- Six rods join the tips of a trowel rotor's six arms into a ring, so that neighbouring arms share the drag on a blade.
- Each rod lies on the level tops of two bearing blocks, which are turned 60° to each other. Each block is 44 mm long and 16 mm wide.
- Fixing points: one M6 thread in each block, 259.3 mm apart.
- Worst drag on one blade is 200 N, which puts at most 195 N along a rod, in tension or compression.
- The ring runs at up to 150 r/min just above wet concrete and is scraped clean daily.
- 1,200 a year.

Twelve hundred a year of a simple link calls for the least work per piece: flat bar, sawn to length, with two drilled holes. The bar is 12.7 x 6.35 mm S235, 277.3 mm long.

Load hardly matters. Beside a 6.6 mm hole 38.7 mm² remain, so 195 N gives 5 MPa, and the rod would only buckle at about 8 kN. The section follows from the M6 screw, which needs about 3 mm of metal on either side, and from the scraper, which would bend a thin strip.

The holes are 259.3 mm apart with 0.6 mm of clearance, which takes up small errors in the arms' spacing. The ends run 9 mm past the hole centres. The flat underside sits squarely on both blocks whatever their angle, so no bend or joggle is needed. The rods are tumbled to take off the saw's burr, then powder coated against the slurry.

CAD program (build123d, mm):

```python
"""Tie rod."""

from collections import namedtuple
from math import cos, radians, sin, tan
from build123d import *

COARSE = {3: 0.5, 4: 0.7, 5: 0.8, 6: 1, 8: 1.25, 10: 1.5, 12: 1.75}
CLEAR = {3: 3.4, 4: 4.5, 5: 5.5, 6: 6.6, 8: 9, 10: 11}
LEAD = 0.5  # lead-in chamfer
ARM_HEX1 = 277
TIP_L = 15.875
TIE_Y = 15
TIP_X = ARM_HEX1 + 0.3 + TIP_L / 2
TIE_W, TIE_T, TIE_END = 12.7, 6.35, 9
TIE_SPAN = TIP_X - 2 * TIE_Y * cos(radians(30))
UP = (Align.CENTER, Align.CENTER, Align.MIN)
Z = Vector(0, 0, 1)
SIDES = (-1, 1)
Bore = namedtuple("Bore", "at along d depth kind sink", defaults=["through", 0])


def rounded(points, radii, close=False):
    """A wire through the points, with an arc at each corner that has a radius."""
    points = [Vector(p) for p in points]
    radii = list(radii) if close else [0, *radii, 0]
    corners = []
    for k, (p, r) in enumerate(zip(points, radii)):
        if r:
            a, b = ((q - p).normalized() for q in (points[k - 1], points[(k + 1) % len(points)]))
            half = radians(a.get_angle(b)) / 2
            corners.append([p + a * (r / tan(half)), p + (a + b).normalized() * (r / sin(half) - r), p + b * (r / tan(half))])
        else:
            corners.append([p])
    edges = []
    for here, onward in zip(corners, corners[1:] + corners[:close]):
        if len(here) == 3:
            edges.append(Edge.make_three_point_arc(*here))
        if (onward[0] - here[-1]).length > 1e-6:
            edges.append(Edge.make_line(here[-1], onward[0]))
    return Wire(edges)


def outline(plane, *corners):
    """A sketch through corners (u, v) or (u, v, radius), facing as the plane does."""
    if sum(a[0] * b[1] - a[1] * b[0] for a, b in zip(corners, corners[1:] + corners[:1])) < 0:
        corners = corners[::-1]
    face = Face(rounded([c[:2] for c in corners], [c[2] if len(c) > 2 else 0 for c in corners], close=True))
    return plane * (face if face.normal_at().Z > 0 else -face)


def lathe(*corners):
    """The half section of a round piece, from corners (diameter, z)."""
    return outline(Plane.XZ, *[(c[0] / 2, *c[1:]) for c in corners])


def pilot(bore):
    """Diameter and full depth of the drill that begins a bore."""
    if "tap" in bore.kind:
        return round(bore.d - COARSE[bore.d] + 0.01, 1), bore.depth + 3 * COARSE[bore.d] * ("blind" in bore.kind)
    if "ream" in bore.kind:
        return bore.d - (0.5 if bore.d > 13 else 0.2), bore.depth + ("blind" in bore.kind and bore.d <= 13)
    return bore.d, bore.depth


def lead_in(bore):
    """Depth of the chamfer at a bore's mouth; 0 for a plain drilled hole without a countersink."""
    return bore.sink or (LEAD if "ream" in bore.kind and bore.d >= 10 else 0)


def drill(bores):
    """Cuts the bores into the part that is being built."""
    for bore in bores:
        d, depth = pilot(bore)
        section = [(0, 0), (bore.d + 2 * lead_in(bore), 0), (bore.d, lead_in(bore)), (bore.d, bore.depth)]
        if "blind" in bore.kind:
            section += [(d, bore.depth), (d, depth)] * (d < bore.d) + [(0, depth + 0.3 * d)]
        else:
            section += [(0, bore.depth)]
        revolve(Plane(bore.at, z_dir=bore.along) * lathe(*dict.fromkeys(section)), Axis(bore.at, bore.along), mode=Mode.SUBTRACT)


TIE_BORES = [Bore((s * TIE_SPAN / 2, 0, TIE_T), -Z, CLEAR[6], TIE_T) for s in SIDES]

with BuildPart() as rod:
    Box(TIE_SPAN + 2 * TIE_END, TIE_W, TIE_T, align=UP)
    drill(TIE_BORES)

result = rod.part
```
